This is the right-hand end of a magnetic work plate. Its left face is copper-brazed in a furnace to a stack of strips, 160.7 long and 21.6 high, and it carries flux up from a steel bar underneath.

Datum: the middle of the chuck housing's top face, on which the plate lies. The stack ends at x = 61.8 and runs from y = -82.2 to 78.4. The housing's M4 screws come up at x = 70.4, y = ±23 and ±60, and enter 6 mm. A 5 mm dowel stands up 6.4 at (70.4, 0); it must keep the plate square, but its distance from the left-hand dowel may be 1 mm out.

Locking parts beside the housing reach x = 85.0 and should stay under the plate. Customers screw a stop rail to the right edge with 1/4-20 screws 101.6 apart, and ours goes on the rear edge at x = 70.4, all 8 mm below the work face. 200 a year, used in coolant.

It has to carry flux and take copper braze, so it is mild steel S235, milled from bar with a flat left face.

At 23.7 mm wide it ends at x = 85.5, just beyond the locking parts. Its length and height are those of the stack. The two long outer edges have 0.8 mm bevels.

The dowel enters a slot 7 mm long and 5.02 wide, along the line between the dowels. The flanks hold the plate square, and the length takes up the spacing error. The slot is 7.5 deep for a dowel that stands out 6.4.

The M4 threads are also 7.5 deep. Three 1/4-20 holes, tapped 12 deep and countersunk, take the rails: two in the right edge and one at the rear. All the threads are cut after brazing, so the furnace can't spoil them.

CAD program (OpenSCAD, mm):

```openscad
// Right end pole.

$fn = 96;

INCH = 25.4;
M4 = [4, 0.7, 3.3];
UNC_QUARTER = [6.35, 1.27, 5.1];  // 1/4-20 UNC, for stop rails
PILOT = 2.5;  // a tap drill goes this much deeper than its thread
EDGE_CSK = 7.2;
WALL_SCREW_X = 70.4;
TOP_SCREW_Y = [-60, -23, 23, 60];
TOP_TAP = 7.5;
DOWEL_D = 5;
DOWEL_DEPTH = 7.5;
DOWEL_SLIP = DOWEL_D + 0.02;
DOWEL_SLOT_L = 7;  // the plate's left dowel has a round hole and the right one this slot, which frees their distance
TOP_W = 6.375 * INCH;
TOP_L = 6.325 * INCH;
TOP_T = 21.6;
TOP_LEFT = -76.4;
TOP_Y = -1.9;
RIGHT_BEVEL = 0.8;
STRIP_T = 3.2;
STRIPES = 39;
BRAZE = 0.025;  // copper foil; thicker joints within a steel band leave flux in the work when off
STRIPE = STRIP_T + BRAZE;
ZONE_LEFT = -64;
ZONE_RIGHT = ZONE_LEFT + STRIPES * STRIPE;
RIGHT_POLE_W = TOP_LEFT + TOP_W - ZONE_RIGHT - BRAZE / 2;
RAIL_DROP = 8;
RAIL_TAP = 12;
SIDE_RAIL_Y = [TOP_Y - 2 * INCH, TOP_Y + 2 * INCH];  // the right edge takes a side rail
TOP_REAR = TOP_Y + TOP_L / 2;
RAIL_Z = TOP_T - RAIL_DROP;
DOWELS = [[-WALL_SCREW_X, 0], [WALL_SCREW_X, 0]];
eps = 0.01;

// Rotations that point the z axis out of a face.
DOWN = [180, 0, 0];
REAR = [-90, 0, 0];
RIGHT = [0, 90, 0];

// Places children on a face, with their z axis pointing out of it.
module facing(normal, point) {
    translate(point) rotate(normal) children();
}

// A blind tapped hole, down from z = 0.
module tapped(thread, depth, countersink = 0) {
    translate([0, 0, -depth])
        cylinder(h = depth + eps, d = thread[0]);
    translate([0, 0, -depth - PILOT])
        cylinder(h = depth + PILOT + eps, d = thread[2]);
    if (countersink > 0)
        translate([0, 0, -countersink / 2])
            cylinder(h = countersink / 2 + eps, r1 = 0, r2 = countersink / 2 + eps);
}

module dowel_slot() {  // along the line of the dowels, so that its flanks keep the plate square
    translate([DOWELS[1][0], DOWELS[1][1], -eps])
        linear_extrude(DOWEL_DEPTH + eps)
            hull()
                for (side = [-1, 1])
                    translate([side * (DOWEL_SLOT_L - DOWEL_SLIP) / 2, 0])
                        circle(d = DOWEL_SLIP);
}

// The pole's tapped holes for the stop rail and for a side rail.
module rail_holes() {
    facing(REAR, [WALL_SCREW_X, TOP_REAR, RAIL_Z])
        tapped(UNC_QUARTER, RAIL_TAP, EDGE_CSK);
    for (y = SIDE_RAIL_Y)
        facing(RIGHT, [TOP_LEFT + TOP_W, y, RAIL_Z])
            tapped(UNC_QUARTER, RAIL_TAP, EDGE_CSK);
}

left = ZONE_RIGHT + BRAZE / 2;

module blank() {
    translate([left, TOP_Y, 0])
        rotate([90, 0, 0])
            linear_extrude(TOP_L, center = true)
                polygon([
                    [0, 0],
                    [RIGHT_POLE_W - RIGHT_BEVEL, 0],
                    [RIGHT_POLE_W, RIGHT_BEVEL],
                    [RIGHT_POLE_W, TOP_T - RIGHT_BEVEL],
                    [RIGHT_POLE_W - RIGHT_BEVEL, TOP_T],
                    [0, TOP_T]
                ]);
}

module pole() {
    difference() {
        blank();
        for (y = TOP_SCREW_Y)
            facing(DOWN, [WALL_SCREW_X, y, 0])
                tapped(M4, TOP_TAP);
        dowel_slot();
        rail_holes();
    }
}

pole();
```
